This rotor makes the oil pressure that lifts a brake thruster's piston. Z starts at the lower end of its hub.

- Pressure: at least 0.75 bar at 2,770 rpm, the same in both directions, from 0.8 N·m of continuous torque. The rotor often runs for hours against a stopped piston.
- Shaft: 12 mm, with a 4 mm key standing 1.5 mm proud. A steel spacer 22 mm across lies below; a washer and an M10 nut sit at Z 25, tightened to 20 N·m. The shaft itself cannot be gripped by then.
- Below: a fixed cone, Z 2 at radius 20 to Z 11 at radius 55, with a 40 mm oil inlet at its centre.
- Around: fixed vanes bored to 114 mm.
- Above: the piston, at Z 36.
- Hydraulic oil of about 870 kg/m³, up to 80 °C.
- 1,500 a year.

Equal pressure both ways round asks for straight radial vanes. Eight hang under a 4 mm disc, open below, so a two-part die releases them; A356 is cast by gravity and fed through the hub.

The diameter is 110 mm, 2 mm clear of the fixed vanes. The tip runs at 16 m/s, and ½ × 870 × 16² gives 1.1 bar if the oil turns with the vanes. I expect about 0.9 after losses, to be confirmed on test.

The vanes start at radius 18, just inside the inlet's edge, and follow the cone with 1 mm of gap. They shrink from 13 mm high to 4 mm at the tips, which limits churning while the piston stands still.

The hub is 25 mm long with a broached keyway. Since the shaft cannot be gripped, two blind 5 mm holes in the 50 mm boss on the back take a pin spanner while the nut is tightened.

CAD program (build123d, mm):

```python
"""Impeller."""

import math
from build123d import *

DRAFT = 1.5
STOCK = 1.5  # machining allowance
ROOT_R = 1.5
INLET_D = 40
FLOOR_RISE = 9
VANE_T = 3.5
IMPELLER_D, IMPELLER_VANES, IMPELLER_HUB_D, IMPELLER_L, IMPELLER_BORE = 110, 8, 24, 25, 12
IMPELLER_BOSS_D, HOLD_R, HOLD_D, HOLD_DEPTH = 50, 19, 5, 5  # a pin spanner in two blind holes holds the rotor against the nut
VANE_START = 3
VANE_H = 13
DISC_T = 4
VANE_R, HUB_FLARE = 18, 4  # the vanes begin inside the inlet's edge
KEY_W = 4
KEY_HUB_DEPTH = 1.8


def on_circle(radius, count, start=0):
    return [(radius * math.cos(a), radius * math.sin(a)) for a in (math.radians(start + 360 * k / count) for k in range(count))]


def half_section(*points):
    """A polygon of (radius, z) to be revolved about Z."""
    with BuildSketch() as section:
        Polygon(*points, align=None)
    return Plane.XZ * section.sketch


def drilled(diameter, depth, tapped=0, tap_depth=0):
    """A blind hole that goes down from z = 0 and ends in the drill's point; its thread is plain, at the major diameter."""
    mouth = [(tapped / 2, 1), (tapped / 2, -tap_depth), (diameter / 2, -tap_depth)] if tapped else [(diameter / 2, 1)]
    with BuildPart() as hole:
        revolve(half_section((0, 1), *mouth, (diameter / 2, -depth), (0, -depth - 0.3 * diameter)), axis=Axis.Z)
    return hole.part


def impeller_casting():
    disc_z, hub_r, boss_r, rim_r = VANE_START + VANE_H, IMPELLER_HUB_D / 2, IMPELLER_BOSS_D / 2, IMPELLER_D / 2 + STOCK
    with BuildPart() as casting:
        revolve(half_section((0, -STOCK), (hub_r - 1, -STOCK), (hub_r, disc_z - HUB_FLARE), (hub_r + HUB_FLARE, disc_z), (rim_r + 0.7, disc_z), (rim_r + 1, disc_z + DISC_T + 1),
                             (boss_r + 4, disc_z + DISC_T + 1), (boss_r + 2, disc_z + DISC_T + 3), (boss_r + 1, IMPELLER_L + STOCK), (0, IMPELLER_L + STOCK)), axis=Axis.Z)
        with BuildSketch(Plane.XY.offset(disc_z)):  # radial vanes pump alike both ways round
            with PolarLocations(VANE_R, IMPELLER_VANES):
                SlotOverall(rim_r - 1 - VANE_R, VANE_T + 0.5, align=(Align.MIN, Align.CENTER))
        extrude(amount=-VANE_H - 1, taper=DRAFT)
        fillet([edge for rim in casting.faces().filter_by(Plane.XY).sort_by(Axis.Z)[-3].inner_wires() if len(rim.edges()) > 1 for edge in rim.edges()], ROOT_R)
    return casting.part


def vane_edge():
    """The turned line from beside the hub along the vanes' lower edges to their tips."""
    clear_r = IMPELLER_HUB_D / 2 + 2
    return [(clear_r, 0), (clear_r, VANE_START), (INLET_D / 2, VANE_START), (IMPELLER_D / 2, VANE_START + FLOOR_RISE)]


bore_r, rim_r, back = IMPELLER_BORE / 2, IMPELLER_D / 2, VANE_START + VANE_H + DISC_T
with BuildPart() as impeller:
    add(impeller_casting())
    turned = half_section((bore_r + 0.3, 0), *vane_edge(), (rim_r, back), (IMPELLER_BOSS_D / 2, back),
                          (IMPELLER_BOSS_D / 2, IMPELLER_L), (bore_r, IMPELLER_L), (bore_r, 0.3))
    revolve(turned, axis=Axis.Z, mode=Mode.INTERSECT)
    Box(bore_r + KEY_HUB_DEPTH, KEY_W, IMPELLER_L, align=(Align.MIN, Align.CENTER, Align.MIN), mode=Mode.SUBTRACT)
    with Locations(*[(x, y, IMPELLER_L) for x, y in on_circle(HOLD_R, 2, 90)]):
        add(drilled(HOLD_D, HOLD_DEPTH), mode=Mode.SUBTRACT)

result = impeller.part
```
